- Hangs a 0.49 kg camera in a hood, looking straight down at cloth 1,700 mm below.
- Datum: lens axis (x and y, with y to the rear) and the hood's lower edge (z).
- The hood's ceiling is at z = 115 and has M5 nuts at x = ±25, y = 68.
- The camera's tripod socket, 1/4-20 and 8 mm deep, faces rearwards at x = 0, y = 43, z = 78. The screw is 9 mm long under its head.
- The camera's body reaches up to z = 103.
- The camera must be adjustable by a few millimetres in height and fore and aft, then stay put. A steady lean is calibrated out; a changing one is not.
- Stray reflections spoil the picture.
- One per machine, 150 a year.

At 1,700 mm a small tilt moves the picture a long way, so stiffness matters more than strength. The bracket is an angle of 3.04 mm S235, 80 mm wide, laser cut and folded once. Under the camera's weight it leans by about 0.0004 rad, or 0.7 mm on the cloth, which calibration removes. At half the thickness it would lean eight times as far.

The foot runs rearwards from the camera to y = 85, so nothing has to fit between the body and the ceiling. The leg drops to z = 56 behind the socket.

Slots 14 mm long in the foot give 8.5 mm of movement fore and aft, and a 16 mm slot in the leg gives 9 mm in height. The leg leaves the tripod screw 6 mm of thread in the 8 mm socket. Black powder coat keeps reflections down.

The part in OpenSCAD (millimetres):

```openscad
// Camera bracket.

$fn = 96;

BRACKET_T = 3.04;
CLEAR_5 = 5.5;  // clearance hole
LINER_H = 115;
CAMERA_SCREWS = [[-25, 68], [25, 68]];
CAMERA_Z = 78;

WIDTH = 80;
BACK_Y = 43;
FRONT_Y = 85;
BOTTOM_Z = CAMERA_Z - 22;
BEND_R = BRACKET_T;  // inside radius
eps = 0.01;

// Area under the bend, with its corner rounded to r about the bend's centre.
module bend_area(r, over = 0) {
    y = BACK_Y + BRACKET_T + BEND_R;
    z = LINER_H - BRACKET_T - BEND_R;
    hull() {
        translate([y, z]) circle(r);
        polygon([
            [FRONT_Y + over, z + r],
            [FRONT_Y + over, BOTTOM_Z - over],
            [y - r, BOTTOM_Z - over]
        ]);
    }
}

// Folded sheet, BRACKET_T thick.
module bent() {
    rotate([90, 0, 90])
        linear_extrude(WIDTH, center = true)
            difference() {
                bend_area(BEND_R + BRACKET_T);
                bend_area(BEND_R, over = 1);
            }
}

// Slot through the sheet, long side along y.
module slot(width, length) {
    translate([0, 0, -eps])
        linear_extrude(BRACKET_T + 2 * eps)
            hull()
                for (side = [-1, 1])
                    translate([0, side * (length - width) / 2])
                        circle(d = width);
}

difference() {
    bent();

    for (p = CAMERA_SCREWS)
        translate([p[0], p[1], LINER_H - BRACKET_T])
            slot(CLEAR_5, 14);

    // for the 1/4-20 tripod screw
    translate([0, BACK_Y + BRACKET_T, CAMERA_Z])
        rotate([90, 0, 0])
            slot(6.8, 16);
}
```
